This part keeps two 62 g battery packs in an open tray on a moving camera arm, which slopes at 45° and can swing quickly. The tray is 47 × 80 mm with 3 mm corners; the packs, each 21 × 62 mm, lie side by side with centres 11.4 mm from the middle line and their tops level with the tray's rim, and threads for M3 thumb screws sit on that line, 36 mm from the centre each way. Crews change packs between takes without tools, the packs need air and should be visible from outside, and the yearly number is 40.

With packs and rim level, a flat sheet does the whole job. I use 1 mm 5052, laser-cut, deburred and anodised. It is stiff between two screws 72 mm apart, and it adds little height to the arm.

The outline repeats the tray's, 47 × 80 mm with 3 mm corners, so no edge sticks out to catch a sleeve. Two 3.4 mm holes on the middle line take the thumb screws. Two are enough, because each pack lies close beside that line.

Over each pack runs a slot of 44 × 10 mm. It lets warm air out, shows whether a pack is in place, and takes out weight. The slot is much smaller than the pack: 5.5 mm of metal still laps it along each side and 9 mm at each end, so it cannot slip through when the arm swings.

The part in FreeCAD (millimetres):

```python
"""Battery lid."""

import FreeCAD as App
import Part
from FreeCAD import Vector

CASE_Y = 23.5
TRAY_L = 80
TRAY_SCREWS = (-36, 36)
PACK_X = 11.4


def slot_face(x, length, width):
    r = width / 2
    y = length / 2 - r
    edges = [
        Part.LineSegment(Vector(x + r, -y, 0), Vector(x + r, y, 0)).toShape(),
        Part.Arc(Vector(x + r, y, 0), Vector(x, y + r, 0), Vector(x - r, y, 0)).toShape(),
        Part.LineSegment(Vector(x - r, y, 0), Vector(x - r, -y, 0)).toShape(),
        Part.Arc(Vector(x - r, -y, 0), Vector(x, -y - r, 0), Vector(x + r, -y, 0)).toShape(),
    ]
    return Part.Face(Part.Wire(edges))


thickness = 1

plate = Part.makeBox(2 * CASE_Y, TRAY_L, thickness, Vector(-CASE_Y, -TRAY_L / 2, 0))
corners = [
    e for e in plate.Edges
    if abs(e.Vertexes[0].Z - e.Vertexes[1].Z) > thickness / 2
]
plate = plate.makeFillet(3, corners)

cutters = [Part.makeCylinder(1.7, thickness, Vector(0, y, 0)) for y in TRAY_SCREWS]
cutters += [
    slot_face(x, 44, 10).extrude(Vector(0, 0, thickness)) for x in (-PACK_X, PACK_X)
]
for cutter in cutters:
    plate = plate.cut(cutter)

result = plate
Part.show(result)
```
